On the port side of a small aircraft's pod, the crew pulls a plug to make the motor safe, and presses a switch above it. Both sit behind windows in the 1 mm plastic shell and need one holder bonded inside it.

Datum: the lower window's centre. Depths are from the pod's centre line.

- Two windows, each 26 mm long and 11 mm high. The upper one's centre is 13 mm above the lower's.
- The shell's inner face is 59 mm out at the datum. It is curved both ways: 58 mm out at 9 mm below, and it narrows by about 2 mm over 34 mm of length, toward the rear.
- Lower window: a socket body of 15.8 × 8.2 mm, 14 mm deep, with its mouth 54 mm out.
- Upper window: a switch body of 14 × 7 mm, 12 mm deep, with its face 59 mm out.
- Pulling the plug takes up to 50 N.
- Nothing but the two bodies may show through the windows as an opening.
- The beam that carries the wing crosses the pod above the windows. Its underside is 21 mm above the datum.

The outer face must lie against a shell that curves in two directions, which printing in PA12 gives for nothing. The rest is a block with two holes.

It is 34 mm long and 29.5 mm high. It therefore overlaps the windows by 4 mm at each end, 3.5 mm below and 2 mm above, and that border is the glue land. It also closes the windows round both bodies. Its top, 20.5 mm above the datum, clears the wing's beam by 0.5 mm.

The back is flat, 50 mm from the centre line, which makes the block about 9 mm deep. The socket is set back and so is held over 4 mm of its length. Its glue area is 48 × 4 = 192 mm², and a 50 N pull gives 0.26 MPa. The switch is held over the full depth.

The holes are 0.3 mm larger than the bodies, for sliding in and for glue. Between them 5.1 mm of material remains.

CAD program (build123d, mm):

```python
"""Switch panel. Behind the two side windows: the arming socket below, the safety switch above.

x runs out to port from the pod's centre line, y aft and z up. The lower window's centre is at y = 233, z = 92.5.
"""

import functools
import math
from build123d import *

POD_ROWS = [
    (-296, 52, 29, 133, 81, 2, 2),
    (-260, 53, 28, 134, 81, 2, 2),
    (-225, 55, 13, 136, 84, 2.3, 2.2),
    (-170, 58, 4, 138, 92, 3, 2.3),
    (-90, 61, 1, 140, 102, 3.4, 2.3),
    (0, 64, 2, 143, 112, 3.9, 2.3),
    (120, 65, 4, 143, 115, 3.9, 2.3),
    (240, 60, 6, 142, 112, 3.8, 2.3),
    (330, 52, 7, 139, 108, 3.4, 2.3),
    (400, 44, 8, 134, 106, 3, 2.3),
    (440, 39, 19, 133, 108, 2.4, 2.2),
    (470, 35, 45, 153, 120, 2.1, 2),
    (495, 33, 73, 175, 140, 2, 2),
    (520, 33, 104, 182, 150, 2, 2),
    (545, 32, 119, 183, 152, 2, 2),
    (570, 29, 124, 182, 153, 2, 2),
]
POD_WALL = 1
POD_GLUE = 0.15
POD_DRAFT = 3
POD_INSIDE = -POD_WALL - POD_GLUE
SWITCH_Y = 233
SWITCH_Z = (92.5, 105.5)
XT60 = (15.8, 8.2, 14)
CUT, KEEP = Mode.SUBTRACT, Mode.INTERSECT


def sin(degrees):
    return math.sin(math.radians(degrees))


def cos(degrees):
    return math.cos(math.radians(degrees))


def tan(degrees):
    return math.tan(math.radians(degrees))


def steps(first, last, count):
    return [first + (last - first) * k / count for k in range(count + 1)]


def block(x, y, z, mode=Mode.ADD):
    """A block between the limits x, y and z."""
    add(Solid.make_box(*(abs(b - a) for a, b in (x, y, z)), Plane((min(x), min(y), min(z)))), mode=mode)


@functools.cache
def pod_row(y):
    """The row at any station, on curves that pass through the given rows and never overshoot them."""
    rates = [[(v - u) / (b[0] - a[0]) for u, v in zip(a, b)] for a, b in zip(POD_ROWS, POD_ROWS[1:])]
    slopes = [rates[0], *([2 * p * q / (p + q) if p * q > 0 else 0 for p, q in zip(a, b)] for a, b in zip(rates, rates[1:])), rates[-1]]
    k = min(max(sum(row[0] <= y for row in POD_ROWS) - 1, 0), len(rates) - 1)
    h = POD_ROWS[k + 1][0] - POD_ROWS[k][0]
    t = (y - POD_ROWS[k][0]) / h
    return [(1 + 2 * t) * (1 - t) ** 2 * a + t * (1 - t) ** 2 * h * p + t * t * (3 - 2 * t) * b + t * t * (t - 1) * h * q
            for a, b, p, q in zip(POD_ROWS[k], POD_ROWS[k + 1], slopes[k], slopes[k + 1])]


def pod_point(y, angle, offset=0):
    """A point of the pod at an angle round it (-90 the keel, 0 the port side, 90 the spine), or so far outside it."""
    if offset:
        normal = (pod_point(y + 1, angle) - pod_point(y - 1, angle)).cross(pod_point(y, angle + 0.1) - pod_point(y, angle - 0.1)).normalized()
        return pod_point(y, angle) + Vector(normal.X, 0, normal.Z) * offset / (1 - normal.Y**2)
    _, half, keel, spine, widest, above, below = pod_row(y)
    height, power = (spine - widest, above) if sin(angle) > 0 else (widest - keel, below)
    radius = (abs(cos(angle) / half) ** power + abs(sin(angle) / height) ** power) ** (-1 / power)
    lean = tan(POD_DRAFT) * min(power - 2, 1) * abs(radius * cos(angle)) / height
    return Vector(radius * cos(angle), y, widest + radius * sin(angle) * (1 - lean))


def pod_stations(y0, y1):
    return steps(y0, y1, max(round((y1 - y0) / 10), 4))


def pod_section(y, offset):
    return Face(Wire([Edge.make_spline([pod_point(y, angle, offset) for angle in steps(-90, 270, 48)[:-1]], periodic=True, parameters=steps(0, 1, 48))]))


def pod_body(y, offset):
    """Sections of all that lies inside an offset of the pod."""
    return [pod_section(station, offset) for station in pod_stations(*y)]


SWITCH_BACK = 50
SAFETY_SWITCH = (14, 7, 12)

with BuildPart() as part:
    block((SWITCH_BACK, 70), (SWITCH_Y - 17, SWITCH_Y + 17), (SWITCH_Z[0] - 9, SWITCH_Z[1] + 7.5))
    loft(pod_body((SWITCH_Y - 22, SWITCH_Y + 22), POD_INSIDE), mode=KEEP)
    for z, size in zip(SWITCH_Z, (XT60, SAFETY_SWITCH)):
        block((0, 70), (SWITCH_Y - size[0] / 2 - 0.15, SWITCH_Y + size[0] / 2 + 0.15), (z - size[1] / 2 - 0.15, z + size[1] / 2 + 0.15), CUT)

result = part.part
```
